- Seals the lid over a drone's motor controller against mist and hose water. The lid comes off for repairs.
- Datum: rotor axis; x runs along the arm, negative toward the frame.
- Lid: flat underside, held 2.7 mm above the housing's rim by six round feet, 6.6 mm across, at x −274, −181 and −88, y ±39.5.
- Housing rim: metal outward from y ±32.8, and from x −283 to −279.
- Toward the rotor there is no rim. The motor's round flange stands there, 75 mm in radius, and its side rises past the gap.
- The controller board, 196 × 60 mm, hangs inside from x −275 to −79, 4 mm below the lid.
- The light lid has screws only at its feet, so the seal must press gently.
- 5 to 45 °C; 12,000 a year.

Three sides seal downward on a rim, but the fourth has only the side of a round flange to press on. Soft closed-cell EPDM foam can do both in one flat loop, cut on a steel-rule die and stuck to the lid.

The foam is 4 mm thick. The lid's feet stop it at 2.7 mm, so it is squeezed by a third whatever the screw torque. The loop stays inside the feet: its outer edge is at y ±36, 0.2 mm clear of their tips. Its inner edge is at ±31, which passes the board's sides by 1 mm. Of that 5 mm band, 3.2 mm lies on metal.

The rotor end is cut hollow to a radius of 73.7 mm. The flange is 75 mm, so it pushes 1.3 mm into the foam's edge along the arc. At the middle that band is 5.3 mm wide, a squeeze of a quarter.

The two corners beside the flange decide how far the foam's tips reach. If they stopped at x −67, the arc would end at y ±30.7; where the rim begins, at ±32.8, the flange would bite only 0.4 mm, and from ±33.7 outward it wouldn't touch the foam. A die-cut edge can be off by more than that, and water would then run into the housing. So the tips run on to x −64.3, where the same arc reaches the loop's outer edges, and the bite is 1.3 mm all the way.

CAD program (FreeCAD, mm):

```python
"""Lid gasket. A closed loop inside the lid's feet: three sides lie on the housing's rim, and the hollow end presses on the side of the motor's round flange."""

import FreeCAD as App
import Part
from FreeCAD import Vector

BOARD_R = 4
BASE_END = -283
PLATE_R = 75
LID_SCREWS = [(x, y) for x in (-274, -181, -88) for y in (-39.5, 39.5)]
LID_FOOT_R = 3.3
GASKET_T = 4
ESC_X = -177
ESC_L = 196
ESC_W = 60


def block(x, y, z):
    """A box between two values on each axis."""
    return Part.makeBox(x[1] - x[0], y[1] - y[0], z[1] - z[0], Vector(x[0], y[0], z[0]))


outer, inner = LID_SCREWS[1][1] - LID_FOOT_R - 0.2, ESC_W / 2 + 1

# Long enough for the arc to reach the outer edges, so that the flange bites into the whole of both tips
gasket = block((BASE_END, 11 - PLATE_R), (-outer, outer), (0, GASKET_T))
gasket = gasket.cut(Part.makeCylinder(PLATE_R - 1.3, GASKET_T))

opening = block((BASE_END + 6, ESC_X + ESC_L / 2), (-inner, inner), (0, GASKET_T))
upright = [e for e in opening.Edges if e.BoundBox.ZLength > GASKET_T / 2]
gasket = gasket.cut(opening.makeFillet(BOARD_R, upright))

result = gasket
Part.show(result)
```
